A drone carries six slide-in battery packs. This part is the box that holds one pack's cells. Sizes count from the middle of the bay's mouth.

- The bay is 72.6 x 41.6 mm at its mouth, narrows by 0.55 degrees a side and is 109.6 mm deep.
- A groove in the bay's underside, 3 mm wide and 26 mm long, starts at the mouth, 20 mm to the right of centre, seen from the front. An upturned pack must stop well short of the plug.
- Cells: 104 x 64 x 33.4 mm, with 2.5 mm foam, 80 mm long, above and below their middle. They go in from the front and project 6 mm from the mouth.
- A 19.9 x 9.9 mm socket sits in the middle of the closed end. It meets the bay's plug, whose 26 x 16 mm collar stands 1 mm off the bay's floor.
- A front housing, 86 x 42.4 mm with 2 mm walls, is joined on permanently, 1.5 mm in front of the mouth. Its two side latches, 14 mm wide, pass back into the bay.
- The pack weighs 0.6 kg and sees 3 g. Cells may swell or burn.
- 24,000 a year.

Cells that may burn call for a flame-retardant grade, and 24,000 a year pays for a mould, so the case is injection-moulded in PC-ABS V0. A deep box must leave its core, so I give it the bay's own 0.55 degree taper. At 72 x 41 mm it then keeps 0.3 mm of play a side along its whole length.

Walls of 1.3 mm leave 38.4 mm of height inside at the mouth: just the cells and both foam pads, which can yield when the cells swell. The taper leaves 36.7 mm at the foam's inner end, so the foam is squeezed there from the start, and foam and swelling share 3.3 mm. The case is 108.4 mm long and stops 1.2 mm before the bay's floor, 0.2 mm before the plug's collar.

A flange of 86 x 42.4 x 1.5 mm meets the front housing for welding. Two flat faces would give an ultrasonic weld nothing to start from, so the flange has a ridge 0.5 mm high and 0.6 mm wide, centred 1 mm in from its edge, under the middle of the housing's wall. It stops 1.2 mm short of the notches, to keep its melt out of the latches' gaps. Four small tongues locate the housing sideways, but alone they would let it slip 0.8 mm up or down, until its latches rubbed on the notches' edges. Four more tongues of the same thickness stand 36 to 39 mm to each side of the middle, with their outer faces 19.05 mm above and below it, and leave the housing 0.15 mm each way. Two side notches let the latches through. Underneath, a rib 2 mm wide, 2.5 mm high and 25 mm long runs in the bay's groove. Upside down, it meets the mouth and stops the pack 25 mm short.

The part in FreeCAD (millimetres):

```python
"""Battery case."""

import math

import FreeCAD as App
import Part
from FreeCAD import Vector

CORE_DRAFT = 0.55
THIN_INSIDE_R = 0.8
BAY_W = 72.6
BAY_H = 41.6
LATCH_HALF = 7
LATCH_GAP = 0.8
KEY_Y, KEY_W, KEY_H, KEY_L = 20, 2, 2.5, 25  # a rib under the case stops an upturned pack 25 short of its plug
HEAD_W = 86
HEAD_H = 42.4
HEAD_BACK = 1.5
HEAD_WALL = 2
CASE_PLAY, CASE_WALL, CASE_L, CASE_R = 0.3, 1.3, 108.4, 3.5
PLUG_W = 20
PLUG_H = 10


def rect(x, y0, y1, z0, z1, r=0):
    """A wire in the plane at x, its corners rounded by r."""
    if not r:
        corners = [(y0, z0), (y1, z0), (y1, z1), (y0, z1), (y0, z0)]
        return Part.makePolygon([Vector(x, y, z) for y, z in corners])
    centres = [(y1 - r, z1 - r), (y0 + r, z1 - r), (y0 + r, z0 + r), (y1 - r, z0 + r)]
    arcs = []
    for i, (y, z) in enumerate(centres):
        angles = [math.radians(90 * i + a) for a in (0, 45, 90)]
        arcs.append([Vector(x, y + r * math.cos(a), z + r * math.sin(a)) for a in angles])
    edges = []
    for i, arc in enumerate(arcs):
        edges.append(Part.Arc(*arc).toShape())
        edges.append(Part.LineSegment(arc[2], arcs[(i + 1) % 4][0]).toShape())
    return Part.Wire(edges)


def panel(w, h):
    return -w / 2, w / 2, -h / 2, h / 2


def pad(outline, height, x, draft, r=0):
    """Extrudes an outline along X from x; it narrows by the draft."""
    y0, y1, z0, z1 = outline
    d = abs(height) * math.tan(math.radians(draft))
    near = rect(x, y0, y1, z0, z1, r)
    far = rect(x + height, y0 + d, y1 - d, z0 + d, z1 - d, r - d if r else 0)
    return Part.makeLoft([near, far], True, True)


def tub(outline, height, x, draft, corner_r, r):
    """A pad with its far edges rounded."""
    body = pad(outline, height, x, draft, corner_r)
    far = [e for e in body.Edges if all(abs(v.X - x - height) < 1e-5 for v in e.Vertexes)]
    return body.makeFillet(r, far)


w, h = BAY_W - 2 * CASE_PLAY, BAY_H - 2 * CASE_PLAY
case = tub(panel(w, h), -CASE_L, 0, CORE_DRAFT, CASE_R, THIN_INSIDE_R + CASE_WALL)
key = pad((KEY_Y - KEY_W / 2, KEY_Y + KEY_W / 2, -h / 2 - KEY_H, 1 - h / 2), -KEY_L, 0, CORE_DRAFT)

head = Part.Face(rect(0, *panel(HEAD_W, HEAD_H), 3.5)).extrude(Vector(HEAD_BACK, 0, 0))
latch_h = 2 * (LATCH_HALF + LATCH_GAP)
for y in (-HEAD_W / 2 - 4, HEAD_W / 2 - 4):
    head = head.cut(Part.makeBox(HEAD_BACK + 2, 8, latch_h, Vector(-1, y, -latch_h / 2)))

locators = []
tongue = HEAD_W / 2 - HEAD_WALL - 0.15
rim = HEAD_H / 2 - HEAD_WALL - 0.15
for way in (-1, 1):
    for up in (-1, 1):
        # they locate the head sideways for welding
        sides = sorted((way * (tongue - 1.3), way * tongue)) + sorted((up * 10, up * 17))
        locators.append(pad(sides, 2, HEAD_BACK, 5))
        # and these up and down
        sides = sorted((way * 36, way * 39)) + sorted((up * (rim - 1.3), up * rim))
        locators.append(pad(sides, 2, HEAD_BACK, 5))

# the weld starts on it; it stops short of the latches' notches
ridge = pad(panel(HEAD_W - 1.4, HEAD_H - 1.4), 0.5, HEAD_BACK, 28, 2.8)
ridge = ridge.cut(pad(panel(HEAD_W - 2.6, HEAD_H - 2.6), 0.5, HEAD_BACK, -28, 2.2))
ridge = ridge.cut(pad(panel(HEAD_W, 2 * LATCH_HALF + 4), 0.5, HEAD_BACK, -28))

part = case.multiFuse([key, head] + locators + ridge.Solids).removeSplitter()
inside = tub(
    panel(w - 2 * CASE_WALL, h - 2 * CASE_WALL),
    CASE_WALL - CASE_L - HEAD_BACK,
    HEAD_BACK,
    CORE_DRAFT,
    CASE_R - CASE_WALL,
    THIN_INSIDE_R,
)
part = part.cut(inside)
part = part.cut(Part.makeBox(4, PLUG_W, PLUG_H, Vector(-CASE_L - 1, -PLUG_W / 2, -PLUG_H / 2)))

result = part.removeSplitter()
Part.show(result)
```
